- Last gear of a water-driven reduction in a sprinkler; runs submerged, without grease, in both directions.
- Turns freely on a fixed 2 mm steel pin. Datum: the support face under it.
- Low mesh: a fixed gear round which this one walks. 22 teeth, module 0.75, 20°, profile shift -0.3, from -0.2 to 5.8 mm; centre distance 11.95 mm.
- High mesh: the driving pinion. 10 teeth, module 0.6, shift +0.3, from 6.5 to 10.8 mm; centre distance also 11.95 mm.
- The next gear on the same pin starts at 10.4 mm.
- Worst load: an overload clutch slips when the fixed gear carries 0.4 Nm.
- 200,000 a year.

Both meshes follow from the centre distance: 10 teeth of module 0.75 against the fixed gear, and 30 of module 0.6 against the driving pinion. They are moulded in one piece, so no joint carries the torque. Acetal runs on steel and on itself in water without grease.

At the clutch's limit the fixed gear's teeth take 0.4 Nm / 8.25 mm = 48 N. Over 5.4 mm of shared face, with a form factor of 0.28, that is about 43 MPa, against a yield near 65. The pinion is shifted out by 0.3 module and has fully rounded roots, which strengthens so small a tooth count.

The wheel is 4.2 mm wide. Left solid it would be a thick lump, so a 2 mm deep ring is cored out of its face. A 0.3 mm collar at the other end keeps the teeth off the support. All teeth lie in one mould half, which keeps the two sets in line.

CAD program (FreeCAD, mm):

```python
"""Output gear."""

from math import acos, cos, degrees, radians, sin, tan

import FreeCAD as App
import Part
from FreeCAD import Vector

MODULE = 0.6
PINION = 10
WHEEL = 30
LAST_MODULE = 0.75
SHIFT = 0.3
BACKLASH = 0.12
OUTPUT_L = 10.3
OUTPUT_T = 4.2
PIN_D = 2


def polar(r, angle):
    return Vector(r * cos(radians(angle)), r * sin(radians(angle)), 0)


def spline(points):
    curve = Part.BSplineCurve()
    curve.interpolate(points)
    return curve.toShape()


def teeth(count, z, module=MODULE):
    """Involute spur gear outline at height z, 20 degrees, with fully rounded roots, a tooth on +x. Pinions are shifted out and wheels in."""
    shift, depth = (SHIFT, 1.5) if count == PINION else (-SHIFT, 1.25)
    pitch, alpha = module * count / 2, radians(20)
    base, root, tip = pitch * cos(alpha), pitch + module * (shift - depth), pitch + module * (shift + 1)

    def involute(r):
        a = acos(min(base / r, 1))
        return degrees(tan(a) - a)

    def half(r):
        return 90 / count + degrees((module * shift * tan(alpha) - BACKLASH / 4) / pitch) + involute(pitch) - involute(r)

    foot = root + 0.65 * module
    radii = [foot + (tip - foot) * k / 7 for k in range(8)]
    outline = []
    for k in range(count):
        at = 360 * k / count
        rise, fall = [[polar(r, at + side * half(r)) for r in radii] for side in (-1, 1)]
        outline += [
            spline(rise),
            Part.LineSegment(rise[-1], fall[-1]).toShape(),
            spline(fall[::-1]),
            Part.Arc(fall[0], polar(root, at + 180 / count), polar(foot, at + 360 / count - half(foot))).toShape(),
        ]
    return Part.Face(Part.Wire(outline)).translated(Vector(0, 0, z))


gear = Part.makeCylinder(4.2 / 2, 0.3).multiFuse([
    teeth(PINION, 0.3, LAST_MODULE).extrude(Vector(0, 0, OUTPUT_L - OUTPUT_T - 0.3)),
    teeth(WHEEL, OUTPUT_L - OUTPUT_T).extrude(Vector(0, 0, OUTPUT_T)),
])
bore = Part.makeCylinder((PIN_D + 0.1) / 2, OUTPUT_L)

floor = Vector(0, 0, OUTPUT_L - 2)
recess = Part.makeCone(6.3, 6.4, 2, floor).cut(Part.makeCone(2.5, 2.4, 2, floor))
recess = recess.makeFillet(0.5, [e for e in recess.Edges if e.BoundBox.ZMax < OUTPUT_L - 1])

result = gear.cut(bore).cut(recess)
Part.show(result)
```
